The roof of a quadcopter frame carries a battery of up to 250 g under a strap, which must not creep along it. It is screwed with M3 button heads, 5.7 mm across, to six posts at x -57.2 and -17 (y ±10) and x 38.8 (y ±8), x running toward the tail from a datum on the centre line; the strap goes round it between x -4 and 11. Rear propellers of 66 mm radius turn at about its height around (67.8, ±73.6) and must not touch it, while the boards below need air and must not be shorted. At the roof's height the back of the camera cage stands at x -62.8, and an antenna mast 7.2 mm across leans up between the rear posts, reaching no further forward than x 38.5. The four motors lift with up to 6 N each.

At rest the battery weighs 0.25 × 9.81 = 2.5 N. In flight it can press no harder than the motors' full thrust, 4 × 6 = 24 N. Even with all of that midway between the middle and rear posts, 55.8 mm apart, the bending moment is 24 × 55.8 / 4 = 335 N·mm. Beside the window there, 14.3 mm of the plate's width is left, with a section modulus of 14.3 × 1.5² / 6 = 5.4 mm³, so the stress is 62 MPa. Phenolic laminate bears about 100 MPa in bending, so 1.5 mm is enough, and it insulates. The plate is drilled and routed in one set-up.

The propellers limit the tail. A post there stands 71.7 mm from the propeller's axis, so a lobe of 3.6 mm radius leaves 71.7 − 66 − 3.6 = 2.1 mm. It still covers the screw head, which is 2.85 mm in radius. Between the two rear lobes the tail is hollowed to x 38.2, which clears the antenna mast by 0.3 mm. The front edge, at x -62, stops 0.8 mm short of the camera cage.

Five teeth on each edge, at 3 mm pitch and 0.8 mm high, bite into the strap. The gullets have a 0.8 mm radius, so a 1.5 mm cutter can make them.

Three slanted vents near the front let warm air out above the boards. Two windows further back lighten the plate and add to the airflow. Two ornamental cut-outs stand between the vents and the middle posts.

The part in build123d (millimetres):

```python
"""Top plate."""

from math import asin, atan2, cos, hypot, radians, sin, tan, tau
from build123d import *

PLATE_T = 1.5
FRONT_POST, MIDDLE_POST, REAR_POST = (-57.2, 10), (-17, 10), (38.8, 8)
M3_HOLE = 3.1
TOP_TAIL = [(43.2, 0, -5), (*REAR_POST, 3.6), (34.5, 16.3, -5)]
TOP_NOSE = [(-12.5, 17.5, -5), (*MIDDLE_POST, 3.4), (-21.7, 17.4, -5), (-52.2, 17.4, -5), (*FRONT_POST, 3.8), (-60, 6.5, 2)]  # front edge
TEETH, TOOTH_X, TOOTH_Y, TOOTH_PITCH, TOOTH_H, TOOTH_R, GULLET_R, TOP_TAPER = 5, 9.5, 11.9, 3, 0.8, 0.9, 0.8, 0.025
TOP_WINDOWS = [(-13.2, 2.4, 9.8, 9.6, 2.2), (8.6, 32, 9.4, 8.8, 2.2)]
VENTS, VENT_X, VENT_PITCH, VENT_W, VENT_H, VENT_SLANT, VENT_R = 3, -50.6, 6.5, 3.8, 10.2, 30, 0.9
FORK_VENT = [(-35.6, -4.3, 0.8), (-31.2, -0.4, -0.9), (-22.8, 1.3, 0.8), (-29.6, 2.75, -0.65), (-26, 4.2, 0.8), (-29.4, 1, 4)]
CURL_VENT = [(-31.9, -4.3, 0.8), (-21.8, -4.3, 0.8), (-29.4, -2.9, -0.6), (-22.8, 1.3, 3.6), (-23.1, 4.1, 0.8), (-22.8, 1.3, -2), (-29.9, -2.3, 1.6)]
SIDES = (-1, 1)


def pair(point):
    return [(point[0], side * point[1]) for side in SIDES]


def mirrored(half):
    """A whole outline from its +y half, given from the +x end."""
    return [*half, *((x, -y, r) for x, y, r in reversed(half) if y)]


def outline(circles):
    """The face inside a row of circles and their tangents, taken anticlockwise. Radius 0 is a sharp corner."""
    following = circles[1:] + circles[:1]
    headings = [atan2(v - y, u - x) + asin((r - s) / hypot(u - x, v - y)) for (x, y, r), (u, v, s) in zip(circles, following)]

    def touch(circle, heading):
        return circle[0] + circle[2] * sin(heading), circle[1] - circle[2] * cos(heading)

    with BuildSketch(mode=Mode.PRIVATE) as sketch:
        with BuildLine():
            for circle, after, come, go in zip(circles, following, headings[-1:] + headings, headings):
                if circle[2]:
                    turn = (go - come) % tau if circle[2] > 0 else -((come - go) % tau)
                    ThreePointArc(touch(circle, come), touch(circle, come + turn / 2), touch(circle, go))
                Line(touch(circle, go), touch(after, go))
        make_face()
    face = sketch.face()
    return face if face.normal_at().Z > 0 else -face


def window(x0, x1, w0, w1, r):
    return outline(mirrored([(x1 - r, w1 / 2 - r, r), (x0 + r, w0 / 2 - r, r)]))


teeth = []  # they keep the battery strap from sliding
for k in range(-1, 2 * TEETH):
    back = k * TOOTH_PITCH / 2
    y = TOOTH_Y + back * TOP_TAPER
    teeth.append((TOOTH_X - back, y + GULLET_R, -GULLET_R) if k % 2 else (TOOTH_X - back, y + TOOTH_H - TOOTH_R, TOOTH_R))
half_h, half_w = VENT_H / 2 - VENT_R, VENT_W / 2 - VENT_R / cos(radians(VENT_SLANT))
lean = half_h * tan(radians(VENT_SLANT))
vent = outline([(a * half_w + b * lean, b * half_h, VENT_R) for a, b in ((1, -1), (1, 1), (-1, 1), (-1, -1))])
with BuildPart() as part:
    with BuildSketch():
        add(outline(mirrored([*TOP_TAIL, *teeth, *TOP_NOSE])))
        add([window(*sizes) for sizes in TOP_WINDOWS], mode=Mode.SUBTRACT)
        add([outline(FORK_VENT), outline(CURL_VENT)], mode=Mode.SUBTRACT)
        with Locations(*((VENT_X + k * VENT_PITCH, 0) for k in range(VENTS))):
            add(vent, mode=Mode.SUBTRACT)
    extrude(amount=PLATE_T)
    with Locations(*pair(FRONT_POST), *pair(MIDDLE_POST), *pair(REAR_POST)):
        Hole(M3_HOLE / 2)

result = part.part
```
